The forearm of a painting robot carries the wrist and lets paint hoses into it from one side. At its root it meets the elbow's flat face with six M8 screws, 99.5 mm above and below the wrist's axis and 55 mm and 18 mm to the far side and 19 mm to the near side of it, and two 6 mm dowels, one 98 mm above the axis and 0.5 mm to the near side, the other 98 mm below it and 36.5 mm to the far side. At its front it holds a round wrist carrier, 144 mm across, from 607 to 655 mm ahead of the root face, by six M6 screws round its rim, 639 mm ahead of the root face, at 35°, 112° and 152° above and below the near side.

Three 25.4 mm shafts run inside, 54 mm from the axis. A bundle of six hoses, about 20 mm thick, arrives along the near side, is guided by a clamp with two M6 screws 34 mm apart, and must get inside behind the carrier. The elbow drive can bend the root with 1,200 N m. The last 200 mm before the wrist may be 200 mm across. Solvent mist; 300 a year.

Weight out here loads every joint behind it, so the forearm is a hollow A356 casting with walls of about 6 mm. Sand casting on its side round one core suits 300 a year, and the box's sides lean by 1.5° from the parting line. The root flange's upper and lower edges would run straight along the draw for 86 mm and tear the mould, so they rise by 1.6 mm toward the parting line, which gives them at least 1.5° too.

On the near side the box narrows toward the root, and the core narrows with it. A core that kept its 56 mm from the axis would leave 4 mm of wall in the flange and under 3 mm just ahead of it, which sand casting won't fill reliably. So the core's near side starts 48 mm from the axis at the root face, and widens to 56 mm at 37 mm ahead. That leaves about 6 mm at the thinnest.

It tapers from a root flange of 156 by 219 mm to a round nose of 156 mm. Near the root the box is about 181 mm high and 152 mm wide, where 1,200 N m gives roughly 6 MPa.

A channel in the near side, 48 mm from the axis, lets the hoses lie partly sunk. Near its end they enter through a window of 54 by 68 mm, which starts 537 mm from the root. A milled pad just before it takes the hose clamp.

The nose is bored to 144 mm over the carrier's full 48 mm, so that its length keeps the wrist straight. Countersunk screw holes leave nothing standing out of the nose.

The model, in build123d:

```python
"""Forearm. The origin lies on the elbow's axis, 132.7 mm behind the root face; z runs forward along the wrist's axis, y up, x to the near side."""

import math
from bisect import bisect
from functools import cache
from itertools import accumulate
from typing import NamedTuple
from build123d import *

class Holes(NamedTuple):
    """Like holes in a face that looks out of the metal. seat: a counterbore that rises so far from the face, for the head or its washer."""
    face: Plane
    at: list
    d: float
    depth: float
    kind: str = "drill"
    through: bool = True
    size: int = 0
    seat: float = 0
    sunk: bool = False
    pitch: float = 0
    washer: bool = False

    @property
    def places(self):
        return [self.face.location * Pos(*p) for p in self.at]

    @property
    def seat_d(self):
        return (WASHERS[self.size][1] if self.washer else HEAD[self.size]) + 1

    @property
    def core(self):
        return round(self.d - {"drill": 0, "tap": self.pitch, "ream": 0.2 if self.d <= 13 else 0.5}[self.kind] + 1e-6, 1)

    @property
    def drill_depth(self):
        return self.depth + {"drill": 0, "ream": 1, "tap": 1.5 * self.pitch + 0.2}[self.kind]


class Seat(NamedTuple):
    """A machined round recess whose floor lies on the face; `cored` is the diameter that is free before, `mouth` the height of its lead-in."""
    face: Plane
    d: float
    height: float
    cored: float = 0
    mouth: float = 0

    @property
    def lead_in(self):
        return 2 * LEAD_IN if self.mouth > 8 else LEAD_IN


class Land(NamedTuple):
    """A milled face inside an outline: a rim of that width, or all of it."""
    face: Plane
    shape: list
    width: float = 0
    height: float = 4


class Keyseat(NamedTuple):
    """A keyseat in a shaft of diameter d, for a key (width, height, length), centred at z, at an angle from +x."""
    d: float
    z: float
    key: tuple
    depth: float
    angle: float = 0


FOREARM_LENGTH = 950
STOCK, DRAFT, LEAD_IN = 3, 1.5, 0.5
PITCH = {3: 0.5, 4: 0.7, 5: 0.8, 6: 1, 8: 1.25, 10: 1.5, 12: 1.75, 16: 2, 20: 2.5}
CLEARANCE = {3: 3.4, 4: 4.5, 5: 5.5, 6: 6.6, 8: 9, 10: 11, 12: 13.5, 20: 22}
HEAD = {3: 5.5, 4: 7, 5: 8.5, 6: 10, 8: 13, 10: 16, 12: 18, 20: 34}  # M20: its washer
WASHERS = {8: (8.4, 16, 1.6), 12: (13, 24, 2.5), 20: (21, HEAD[20], 3)}
ALU_WALL = 7
ELBOW_FAR, ELBOW_NEAR, ELBOW_HALF, ELBOW_CORNER, ELBOW_PARTING = -96, 60, 108, 35, -18
ELBOW_FRONT = 120
MOTOR_WALL_T = 12.7
FOREARM_ROOT, FOREARM_FLANGE_T, NOSE_R = ELBOW_FRONT + MOTOR_WALL_T, 18, 78
FOREARM = [(140, 91, -90, 56, 4.5), (170, 91, -88, 62, 4.5), (215, 90.5, -86, 66, 4.5), (550, 84, -80, 74, 4), (680, 81, -79, 77, 3.6), (754, 77, -76.8, 76.8, 2.05),
           (760, 77, -76.8, 76.8, 2.05)]
CHANNEL, CHANNEL_X = (190, -46, 730, 46, 22), 48
HOSE_WINDOW = (670, -30, 724, 38, 14)
HOSE_CLAMP = (648, 11)
FOREARM_BOSSES = [(585, 57, 73), (690, -56, 73), (450, -10, CHANNEL_X + 4)]  # spare threads beside and in the channel, closed by screws: along, up, out
BLOCK_D = 144
BLOCK_BACK = -210
BLOCK_FRONT = -162


def polar(r, degrees):
    return r * math.cos(math.radians(degrees)), r * math.sin(math.radians(degrees))


def ring(count, diameter, first=0):
    """The points of a bolt circle."""
    return [polar(diameter / 2, first + 360 * k / count) for k in range(count)]


def oblong(x0, y0, x1, y1, r):
    """The outline of a rectangle with round corners."""
    return [(x0 + r, y0 + r, r), (x1 - r, y0 + r, r), (x1 - r, y1 - r, r), (x0 + r, y1 - r, r)]


def grown(circles, by):
    return [(x, y, r + by) for x, y, r in circles]


def normals(circles):
    """For each circle of an outline, the angles at which the outline comes to it and leaves it."""
    leaving = [math.degrees(math.atan2(y1 - y0, x1 - x0) - math.acos((r0 - r1) / math.hypot(x1 - x0, y1 - y0)))
               for (x0, y0, r0), (x1, y1, r1) in zip(circles, circles[1:] + circles[:1])]
    return list(zip(leaving[-1:] + leaving, leaving))


def outline(circles):
    """The face inside an outline."""
    if len(circles) == 1:
        x, y, r = circles[0]
        return Face(Wire.make_circle(r, Plane((x, y, 0))))
    arcs = []
    for (x, y, r), (come, go) in zip(circles, normals(circles)):
        turn = (go - come) % 360 if r > 0 else -((come - go) % 360)
        arcs.append([Vector(x, y) + Vector(polar(r, come + turn * t)) for t in (0, 0.5, 1)])
    edges = [(Edge.make_three_point_arc(*a), Edge.make_line(a[2], b[0])) for a, b in zip(arcs, arcs[1:] + arcs[:1])]
    return Face(Wire([edge for pair in edges for edge in pair]))


def slab(circles, plane, height, edge=0, draft=DRAFT):
    """An outline raised from a plane with draft, its top edge rounded."""
    with BuildPart() as part:
        extrude(outline(circles), height, taper=draft)
        if edge:
            fillet(part.faces().sort_by(Axis.Z)[-1].edges(), edge)
    return plane * part.part


def prism(circles, plane, height, edge=0):
    return slab(circles, plane, height, edge, draft=0)


def recess(circles, floor, height, edge=0):
    """A cast pocket: the outline lies on its floor, and it opens with draft."""
    return slab(grown(circles, height * math.tan(math.radians(2))), Plane.XY, height, edge, 2).mirror(Plane.XY.offset(height / 2)).moved(floor.location)


def revolved(points, place=Plane.XY):
    """A body of revolution about z through corners (r, z), or (r, z, fillet)."""
    with BuildPart() as part:
        with BuildSketch(Plane.XZ) as section:
            Polygon(*[p[:2] for p in points], align=None)
            for r, z, radius in (p for p in points if len(p) == 3):
                fillet(section.vertices().sort_by_distance((r, z, 0))[0], radius)
        revolve(axis=Axis.Z)
    return place * part.part


def rod(d, z0, z1, place=Plane.XY):
    return place * Solid.make_cylinder(d / 2, z1 - z0, Plane.XY.offset(z0))


def up(z, frame=Location()):
    """The face at height z of a frame that looks along its axis."""
    return Plane(frame * Pos(0, 0, z))


def down(z, frame=Location()):
    """The face that looks the other way; its y is the frame's -y."""
    return Plane(frame * Pos(0, 0, z) * Rot(180, 0, 0))


def flipped(points):
    """Points or an outline, as a face that looks down sees them."""
    return [(p[0], -p[1], *p[2:]) for p in points[:1] + points[:0:-1]]


def section(z, half, far, near, fullness):
    """A section of the forearm: two superelliptic halves that lean in from the parting at x = 0."""
    edges = []
    for side in (near, far):
        lean = math.tan(math.radians(DRAFT)) * abs(side)
        turns = [k * math.pi / 400 for k in range(401)]
        rise = [math.sin(t) ** (2 / fullness) if 0 < k < 400 else 0 for k, t in enumerate(turns)]
        fine = [Vector(side * r, (half - lean * r) * math.copysign(abs(math.cos(t)) ** (2 / fullness), math.cos(t)), z) for t, r in zip(turns, rise)]
        run = [0, *accumulate((b - a).length for a, b in zip(fine, fine[1:]))]
        spots = [(bisect(run, s := run[-1] * k / 12) - 1, s) for k in range(1, 12)]
        points = [fine[0], *(fine[i] + (fine[i + 1] - fine[i]) * ((s - run[i]) / (run[i + 1] - run[i])) for i, s in spots), fine[-1]]
        ways = [Vector(way * side, -lean, 0).normalized() * (run[-1] / 12) for way in (1, -1)]
        edges.append(Edge.make_spline(points, ways, parameters=list(range(13)), scale=False))
    return Wire(edges)


def lofted(rows, count=27):
    """A smooth body through rows, taken at even steps on curves that never overshoot them."""
    rates = [[(v - u) / (b[0] - a[0]) for u, v in zip(a, b)] for a, b in zip(rows, rows[1:])]
    slopes = [rates[0], *([2 * p * q / (p + q) if p * q > 0 else 0 for p, q in zip(a, b)] for a, b in zip(rates, rates[1:])), rates[-1]]
    sections = []
    for i in range(count):
        z = rows[0][0] + (rows[-1][0] - rows[0][0]) * i / (count - 1)
        k = min(bisect([row[0] for row in rows], z), len(rows) - 1) - 1
        h = rows[k + 1][0] - rows[k][0]
        t = (z - rows[k][0]) / h
        weights = (1 + 2 * t) * (1 - t) ** 2, t * t * (3 - 2 * t), t * (1 - t) ** 2 * h, t * t * (t - 1) * h
        sections.append(section(*(sum(w * v for w, v in zip(weights, values)) for values in zip(rows[k], rows[k + 1], slopes[k], slopes[k + 1]))))
    return Solid.make_loft(sections)


def tapped(face, at, size, depth, through=False, pitch=0):
    return Holes(face, at, size, depth, "tap", through, size, pitch=pitch or PITCH[size])


def clear(face, at, size, depth, seat=0, sunk=False, washer=False):
    return Holes(face, at, CLEARANCE[size], depth, size=size, seat=seat, sunk=sunk, washer=washer)


def reamed(face, at, d, depth, through=False):
    return Holes(face, at, d, depth, "ream", through)


def cutters(feature):
    """The solids that a machined feature takes away."""
    if isinstance(feature, Land):
        return [prism(grown(feature.shape, 1.5), feature.face, feature.height)]
    if isinstance(feature, Seat):
        r, c = feature.d / 2, feature.lead_in
        wall = [(r, feature.mouth - c), (r + c, feature.mouth), (r + c, feature.height)] if feature.mouth else [(r, feature.height)]
        return [revolved(list(dict.fromkeys([(0, 0), (r, 0), *wall, (0, feature.height)])), feature.face)]
    if isinstance(feature, Keyseat):
        return [key_place(feature) * make_key(feature.key)]
    h, r = feature, feature.d / 2
    mouth = [(0, h.seat), (h.seat_d / 2, h.seat), (h.seat_d / 2, 0), (r, 0)] if h.seat else [(0, 0), (r, 0)]
    if h.sunk:
        mouth = [(0, 0), (1.12 * h.size + 0.05, 0), (r, r - 1.12 * h.size - 0.05)]
    core = h.core / 2
    point = [] if h.through else [(core, -h.depth), (core, -h.drill_depth)]
    tip = -h.depth if h.through else -h.drill_depth - 0.6 * core
    hole = revolved(list(dict.fromkeys([*mouth, (r, -h.depth), *point, (0, tip)])))
    return [place * hole for place in h.places]


def machine(features):
    """Cuts lands, seats, holes and keyseats from the part that is being built, in their order."""
    for feature in features.values():
        add(cutters(feature), mode=Mode.SUBTRACT, clean=False)


def key_place(seat):
    return Rot(0, 0, seat.angle) * Pos(seat.d / 2 - seat.depth, 0, seat.z) * Rot(0, 90, 0)


FLANK = Rot(0, -90, 0)  # in the forearm: x along it, y up, z to its far side
HOSE_PAD = oblong(HOSE_CLAMP[0] - 17, HOSE_CLAMP[1] - 28, HOSE_CLAMP[0] + 17, HOSE_CLAMP[1] + 28, 5)
FOREARM_BOSS_FACES = [down(-out, FLANK * Pos(*at)) for *at, out in FOREARM_BOSSES]
# The root flange's upper and lower edges rise toward the parting at x = 0, for draft
ROOT_END = [(x, side * (ELBOW_HALF - ELBOW_CORNER + rise), ELBOW_CORNER) for side in (-1, 1)
            for x, rise in [(ELBOW_FAR + ELBOW_CORNER, 0), (0, 1.6), (ELBOW_NEAR - ELBOW_CORNER, 0)][::-side]]


@cache
def forearm_body():
    """A tapering box that ends round, with a channel for the hoses in its near side."""
    with BuildPart() as part:
        add(lofted(FOREARM))
        add(rod(2 * NOSE_R, FOREARM[-1][0], FOREARM_LENGTH + BLOCK_FRONT + STOCK))
        add(prism(ROOT_END, up(FOREARM_ROOT - STOCK), FOREARM_FLANGE_T + STOCK + 2, 4))
        add(recess(flipped(oblong(*CHANNEL)), down(-CHANNEL_X, FLANK), 40, 8), mode=Mode.SUBTRACT)
        add(slab(flipped(HOSE_PAD), down(1 - CHANNEL_X, FLANK), 2 + STOCK))
        add([slab([(0, 0, 8.5)], face.offset(-12), 12, 1.5) for face in FOREARM_BOSS_FACES])
    return part.part


@cache
def forearm_room():
    wall = ALU_WALL - 1
    rows = [(z, min(half - wall, 84), far + wall, near - wall, n) for z, half, far, near, n in FOREARM[1:-2]]
    root = (FOREARM_ROOT - 10, *rows[0][1:3], 46, rows[0][4])  # on the near side the core narrows with the box, which keeps the wall at about 6
    nose, neck = BLOCK_D / 2 - STOCK, FOREARM_LENGTH + BLOCK_BACK - 2
    with BuildPart() as part:
        add(lofted([root, *rows, (neck, nose - 1, 1 - nose, nose - 1, 2.05)]))
        add(rod(2 * nose, neck, FOREARM_LENGTH + BLOCK_FRONT + 12))
        add(recess(flipped(grown(oblong(*CHANNEL), wall)), down(wall - CHANNEL_X, FLANK), 50, 12), mode=Mode.SUBTRACT)
        add(prism(flipped(HOSE_PAD), down(14 - CHANNEL_X, FLANK), 12), mode=Mode.SUBTRACT)
        add(prism(flipped(oblong(*HOSE_WINDOW)), down(16 - CHANNEL_X, FLANK), 20))
    return part.part


FOREARM_SCREWS = [(ELBOW_PARTING + x, side * (ELBOW_HALF - 8.5)) for side in (-1, 1) for x in (-37, 0, 37)]
FOREARM_DOWELS = [(ELBOW_PARTING + side * 18.5, side * (ELBOW_HALF - 10)) for side in (-1, 1)]
NOSE_SCREWS = [Pos(0, 0, BLOCK_FRONT - 16) * Rot(0, 0, angle) * Rot(0, 90, 0) for angle in (-152, -112, -35, 35, 112, 152)]
HOSE_CLAMP_FACE = down(-CHANNEL_X - 1, FLANK * Pos(*HOSE_CLAMP) * Rot(0, 0, 90))
FOREARM_CUTS = {
    "root face": Land(down(FOREARM_ROOT), ROOT_END, 44),
    "root screws": clear(up(FOREARM_ROOT + FOREARM_FLANGE_T), FOREARM_SCREWS, 8, FOREARM_FLANGE_T),
    **{f"{name} screw ledge": Land(Plane((ELBOW_PARTING, side * (ELBOW_HALF - 16.7), FOREARM_ROOT + FOREARM_FLANGE_T + 9), (1, 0, 0), (0, side, 0)),
                                   [(-74, 0, 7.5), (74, 0, 7.5)], height=18)
       for name, side in (("upper", 1), ("lower", -1))},
    "root dowels": reamed(down(FOREARM_ROOT), flipped(FOREARM_DOWELS), 6, 9),
    "nose face": Land(up(FOREARM_LENGTH + BLOCK_FRONT), [(0, 0, NOSE_R)], 12),
    "nose bore": Seat(up(FOREARM_LENGTH + BLOCK_BACK - 1), BLOCK_D, BLOCK_FRONT - BLOCK_BACK + 1, BLOCK_D - 10, BLOCK_FRONT - BLOCK_BACK + 1),
    "hose clamp pad": Land(down(-CHANNEL_X - 1, FLANK), flipped(HOSE_PAD)),
    "hose clamp threads": tapped(HOSE_CLAMP_FACE, ring(2, 34), 6, 15, True),
    **{f"boss thread {k}": tapped(face, [(0, 0)], 6, 18, True) for k, face in enumerate(FOREARM_BOSS_FACES, 1)},
    **{f"nose screw {k}": clear(up(NOSE_R, Pos(0, 0, FOREARM_LENGTH) * place), [(0, 0)], 6, 7, sunk=True) for k, place in enumerate(NOSE_SCREWS, 1)},
}


def make_key(key):
    """A round-ended key (width, height, length), after DIN 6885."""
    with BuildPart() as part:
        with BuildSketch():
            SlotOverall(key[2], key[0])
        extrude(amount=key[1])
    return part.part


with BuildPart() as part:
    add(forearm_body())
    add(forearm_room(), mode=Mode.SUBTRACT)
    machine(FOREARM_CUTS)

result = part.part
```
